- Holds and insulates a mains coil (220 V) of 6,000 turns of 0.12 mm enamelled wire.
- It slides on a steel leg 20 × 11 mm. Steel legs stand parallel to it, 10 mm away on both wide ends, and the space is 30 mm long up to a steel yoke.
- Metal also lies 15.5 mm above and below the leg's middle.
- The finished winding, with 0.2 mm of tape, stays at least 2.5 mm from all metal, measured through air.
- Two 1 mm terminal pins stand at the yoke end, pointing away from the coil and passing over the yoke, whose top is 5.5 mm above the leg's middle. Each takes one wire end and one lead.
- The coil is varnished in place and runs warm, two shifts a day.
- Quantity: 500 a year.

Heat, varnish and mains voltage point to flame-retardant glass-filled nylon, injection moulded.

The bore is 20.3 × 11.3 mm at the pole end and widens towards the yoke, so the mould's core pulls out. The wall is at most 1.3 mm. A winding 5.6 mm deep and 26 mm long then ends, with its tape, 7.25 mm from the leg, which leaves 2.75 mm to the outer legs. The wire's copper fills 68 of those 146 mm².

These distances hold for a bobbin centred on the leg. Sideways, the flanges meet the outer legs after 0.25 mm, which still leaves 2.5 mm. Up and down, the bore's clearance and taper leave 0.15 + 0.30 = 0.45 mm of play on each side at the yoke end, and a coil that sags there comes within 2.3 mm of the metal below, 0.2 mm too near. So before varnishing, a strip of aramid paper, 0.3 mm thick, 15 mm wide and 10 mm long, is pushed in between leg and bore at that end, both above and below the leg, until it is flush with the bobbin's end. That leaves 0.45 − 0.3 = 0.15 mm of play, and the winding stays 2.75 − 0.15 = 2.6 mm from the metal above and below. The strips are no part of the moulding, so the model has only the bobbin.

Flanges of 39.5 × 29.5 mm hold the winding's ends. They clear the legs by 0.25 mm and the metal above and below by 0.75 mm. The outside is drafted both ways from a middle parting plane.

Two bosses, 3.5 mm long, hold the pins 10.5 mm above the middle, so the pins pass 4.5 mm over the yoke. The 1.05 mm holes are loose on the pins, which are set in epoxy. A vee notch in the flange above each boss lets the wire's end through to its pin.

The model, in CadQuery:

```python
"""Bobbin. z runs along the leg, from the yoke's face at z = 0 to the pole end; +y is up."""

import math

import cadquery as cq

DRAFT, LEAST_DRAFT = 1, 0.6
CORE_T = 11
LEG = 10
BOBBIN_L, BOBBIN_WALL, FLANGE_T, BOBBIN_PLAY, COIL_BUILD = 29, 1.3, 1.5, 0.15, 5.6
BOBBIN_BORE = (2 * LEG + 2 * BOBBIN_PLAY, CORE_T + 2 * BOBBIN_PLAY)
BOBBIN_FLANGE = (39.5, 29.5)
LEAD_PITCH, LEAD_NOTCH, TAG_Y, TAG_BOSS_D, TAG_BOSS_L = 7, 2, 10.5, 3.6, 3.5
TAG_SEAT = 1.05
TAGS = [(side * LEAD_PITCH / 2, TAG_Y) for side in (-1, 1)]

wide, high = [size + 2 * BOBBIN_WALL for size in BOBBIN_BORE]
middle = cq.Plane.named("XZ", origin=(0, 0, BOBBIN_L / 2))

core = (
    cq.Workplane(middle)
    .rect(wide, BOBBIN_L - FLANGE_T)
    .extrude(high / 2, taper=LEAST_DRAFT)
    .mirror("XZ", union=True)
    .edges("|Z")
    .edges("<Y or >Y")
    .fillet(BOBBIN_WALL)
)

outline = (
    cq.Workplane("XY")
    .rect(*BOBBIN_FLANGE)
    .extrude(BOBBIN_L)
    .edges("|Z")
    .fillet(COIL_BUILD)
)
flanges = (
    cq.Workplane(middle)
    .rarray(1, BOBBIN_L - FLANGE_T, 1, 2)
    .rect(BOBBIN_FLANGE[0], FLANGE_T)
    .extrude(BOBBIN_FLANGE[1] / 2, taper=LEAST_DRAFT)
    .mirror("XZ", union=True)
    .intersect(outline)
)

# the bore is widest at the yoke end and comes to its nominal size at the pole end;
# 0.3 strips above and below the leg take up the play at the yoke end before varnishing
spread = 2 * BOBBIN_L * math.tan(math.radians(LEAST_DRAFT))
bore = (
    cq.Workplane("XY")
    .rect(*[size + spread for size in BOBBIN_BORE])
    .extrude(BOBBIN_L, taper=LEAST_DRAFT)
)

bosses = (
    cq.Workplane("XY", origin=(0, 0, FLANGE_T / 2))
    .pushPoints(TAGS)
    .circle(TAG_BOSS_D / 2)
    .extrude(-FLANGE_T / 2 - TAG_BOSS_L, taper=DRAFT)
)
seats = cq.Workplane("XY").pushPoints(TAGS).circle(TAG_SEAT / 2).extrude(-TAG_BOSS_L)

# the wire's ends pass to their pins here
flange_edge = cq.Plane(origin=(0, BOBBIN_FLANGE[1] / 2, 0), xDir=(0, -1, 0), normal=(0, 0, 1))
notches = (
    cq.Workplane(flange_edge)
    .pushPoints([(0, x) for x, _ in TAGS])
    .polygon(3, 2 * LEAD_NOTCH)
    .extrude(FLANGE_T)
)

result = core.union(flanges).cut(bore).union(bosses).cut(seats).cut(notches)
```
